Design the underside closure of a toy quadcopter's rear left arm, 300,000 a year. Datum: the rotor axis and the arm's top face; distances run inboard, in mm. The arm shell's rim lies 11.2 below the top and steps up to 7 at the neck, from about 51 inboard. Screws of 1.4 x 4 enter the shell at 10.8 inboard, 6.9 to each side, and at 44 on the centreline, where its boss ends 7 below the top. The shell's outer end, 12.5 outboard, has a window 5 wide from 7.45 to 10.05 below the top. An 8 mm motor lies from 10 to 26 inboard with its underside 9.5 below; it must be pressed upward through a pad and sheds about 1 W. Leads run to 73 inboard in a neck channel 2.8 wide, which lies from 0.5 to 3.3 off the centreline, toward the tail when the arm is open. Propeller guards fit two 2.4 mm pegs at 3.7 inboard, 7.6 to each side. The floor is 19.5 below the top, and hard landings tip the pod onto it.

The cover is a 1 mm ABS plate that follows the shell's outline, moulded because volume is high and every feature points up or down, apart from the toe.

A 4 mm wide toe hooks into the end window, so three screws are enough and none is needed at the tip. The inboard screw sits in a well that rises to the shell's boss, which lets a 4 mm screw reach. Two tabs at 35 mm guide the plate between the shell's walls, with 0.1 mm of room toward the tail and 0.35 mm toward the nose; the screws, with 0.1 mm of play all round, set its place.

The plate ends at the neck, except for a 2.6 mm tongue that shuts the leads into their channel. Six slots under the motor's edges let its heat out and leave the middle free for the pad.

Below are the two guard pegs, 1.7 mm high, and a tapered stub 2 mm high and 4 mm outboard of the axis. The stub stands lower than the pegs and further out, so it meets the floor first.

The part in CadQuery (millimetres):

```python
"""Rear left arm cover."""

import math
import cadquery as cq

WALL = 0.9
RIB = 1.0
DRAFT = 1.0
PLAY = 0.1
SMALL_CLEAR = 1.6
SMALL_WELL = 3.2
ARM_L = 76.5
ARM_H = 12.2
NECK_BOTTOM = -8
ARM_WALL = 0.95
ARM_COVER_T = 1
HEEL = 1.5
ARM = [(-6, -5.7), (-6, 5.6), (-52.5, 6.4), (-56, -5.9)]
NECK_X = -51
NECK_WALL = 1.7
LEAD_WAY = (-3.3, -0.5)
STEP_SKEW = 0.42
UNDER_STEP = (-50.5, -55)
POD_D = 19.6
BAND_X, BAND_D, BAND_TOP, BAND_WINDOW = 3.3, 18.4, -6.3, (5, 2.6)
PILLAR_X, PILLAR = -8, (1.8, 14.6)
LUG_X = -10.8
LUG_Y = 6.9
LUG_D = 4.4
ARM_VENTS = [(-13.3, 2.6), (-18.7, 3.8), (-24.8, 3.8)]
VENT_W = 1.3
ARM_SCREW_X, ARM_SCREW_Z = -44, -7
LOCATOR_X, LOCATOR_Y, LOCATOR, LOCATOR_H = -35, 4.2, (4, 1.2), 1.2
TOE_W, TOE_T, TOE_L, OUTLET_Y = 4, 1.3, 0.8, 3.8  # the cover's toe in the band's window, and its slots for the motor's air
LEG_X = 4
STUB_D, STUB_H, PEG_D, PEG_H, PEG_X, PEG_Y = 4, 2, 2.4, 1.7, -3.7, 7.6
ARM_SEAM = ARM_COVER_T - ARM_H
BAND_END, BAND_SILL = BAND_X + BAND_D / 2, (BAND_TOP + ARM_SEAM - BAND_WINDOW[1]) / 2


def tan(degrees):
    return math.tan(math.radians(degrees))


def level(z):
    return cq.Workplane("XY", origin=(0, 0, z))


def turned(profile, at=(0, 0)):
    """A profile of (radius, height) revolved about an upright axis."""
    return cq.Workplane("XZ", origin=(at[0], at[1], 0)).polyline(profile).close().revolve(360, (0, 0, 0), (0, 1, 0))


def post(at, d, z0, z1, draft=DRAFT):
    """A round post or hole of diameter d at z0, narrowing toward z1."""
    return turned([(0, z0), (d / 2, z0), (d / 2 - abs(z1 - z0) * tan(draft), z1), (0, z1)], at)


def boss(at, d, root, tip):
    return post(at, d, tip, root, -DRAFT)


def well(at, d, clear, mouth, face):
    """The well for a screw's head, ending one wall short of the face that it clamps, and the hole through that wall."""
    seat = face - WALL
    return turned([(0, mouth), (d / 2 + (seat - mouth) * tan(DRAFT), mouth), (d / 2, seat), (clear / 2, seat), (clear / 2, face + PLAY), (0, face + PLAY)], at)


def neck_start(y):
    """A point of the line at which the cover's full width ends."""
    return NECK_X + PLAY * math.hypot(1, STEP_SKEW) + STEP_SKEW * y, y


def cover_layer():
    """The cover's thickness, which changes level over the arm's skewed step."""
    rise, shift = ARM_H + NECK_BOTTOM, 0.4 * ARM_COVER_T
    section = [
        (30, -ARM_H),
        (30, ARM_SEAM),
        (UNDER_STEP[0] + shift, ARM_SEAM),
        (UNDER_STEP[1] + shift, ARM_SEAM + rise),
        (-110, ARM_SEAM + rise),
        (-110, NECK_BOTTOM),
        (UNDER_STEP[1], NECK_BOTTOM),
        (UNDER_STEP[0], -ARM_H),
    ]
    side = cq.Wire.makePolygon([cq.Vector(x - 30 * STEP_SKEW, -30, z) for x, z in section], close=True)
    return cq.Workplane(obj=cq.Solid.extrudeLinear(side, [], cq.Vector(60 * STEP_SKEW, 60, 0)))


# The arm, drafted from the level of the neck's bottom
base = -ARM_H - 1
cover = (
    level(base)
    .polyline(ARM).close()
    .offset2D((NECK_BOTTOM - base) * tan(DRAFT), "intersection")
    .extrude(-base, taper=DRAFT)
)

# The arm's cover ends at the neck, but for a tongue that shuts the leads in
beyond_neck = (
    level(base - 1)
    .polyline([neck_start(-POD_D), neck_start(POD_D), (-110, POD_D), (-110, -POD_D)]).close()
    .extrude(20)
)
low, high = LEAD_WAY[0] + PLAY, LEAD_WAY[1] - PLAY
far = HEEL - ARM_L + NECK_WALL + PLAY
tongue = (
    level(base)
    .polyline([(far, low), (NECK_X + 2, low), (NECK_X + 2, high), (far, high)]).close()
    .extrude(-base)
)
cover = cover.cut(beyond_neck).union(tongue)

# The pod's end
height = ARM_SEAM - base
cover = (
    cover
    .union(level(base).center(PILLAR_X, 0).rect(*PILLAR).extrude(height).edges("|Z").fillet(0.6))
    .union(level(base).circle(POD_D / 2).extrude(height))
    .union(level(base).center(BAND_X, 0).circle(BAND_D / 2).extrude(height))
    .union(level(base).pushPoints([(LUG_X, LUG_Y), (LUG_X, -LUG_Y)]).circle(LUG_D / 2).extrude(height))
    .intersect(cover_layer())
)

# The toe, with room under it for the sill of the band's window
toe = BAND_END - ARM_WALL - 4 * PLAY
toe_end = BAND_END - ARM_WALL + TOE_L - PLAY
sill = BAND_SILL + PLAY
cover = cover.union(
    cq.Workplane("XZ")
    .polyline([(toe - TOE_T, ARM_SEAM), (toe, ARM_SEAM), (toe, sill), (toe_end, sill), (toe_end, sill + RIB), (toe - TOE_T, sill + RIB)])
    .close()
    .extrude(TOE_W / 2, both=True)
)

for x, length in ARM_VENTS:
    cover = cover.cut(
        level(ARM_SEAM)
        .pushPoints([(x, OUTLET_Y), (x, -OUTLET_Y)])
        .rect(length, VENT_W)
        .extrude(-ARM_COVER_T)
        .edges("|Z").fillet(0.4)
    )

for side in (1, -1):
    locator = level(ARM_SEAM - PLAY).center(LOCATOR_X, side * LOCATOR_Y).rect(*LOCATOR).extrude(LOCATOR_H + PLAY)
    cover = cover.union(locator)  # guides the cover between the shell's walls
    cover = cover.cut(post((LUG_X, side * LUG_Y), SMALL_CLEAR, ARM_SEAM + PLAY, -ARM_H - PLAY, 0))
    cover = cover.union(post((PEG_X, side * PEG_Y), PEG_D, -ARM_H + PLAY, -ARM_H - PEG_H, 8))  # takes a propeller guard

cover = (
    cover
    .union(boss((ARM_SCREW_X, 0), SMALL_WELL + 2 * RIB, ARM_SEAM - PLAY, ARM_SCREW_Z))
    .cut(well((ARM_SCREW_X, 0), SMALL_WELL, SMALL_CLEAR, -ARM_H - PLAY, ARM_SCREW_Z))
    .union(post((LEG_X, 0), STUB_D, -ARM_H + PLAY, -ARM_H - STUB_H, 15))
)

result = cover.mirror("XZ")
```
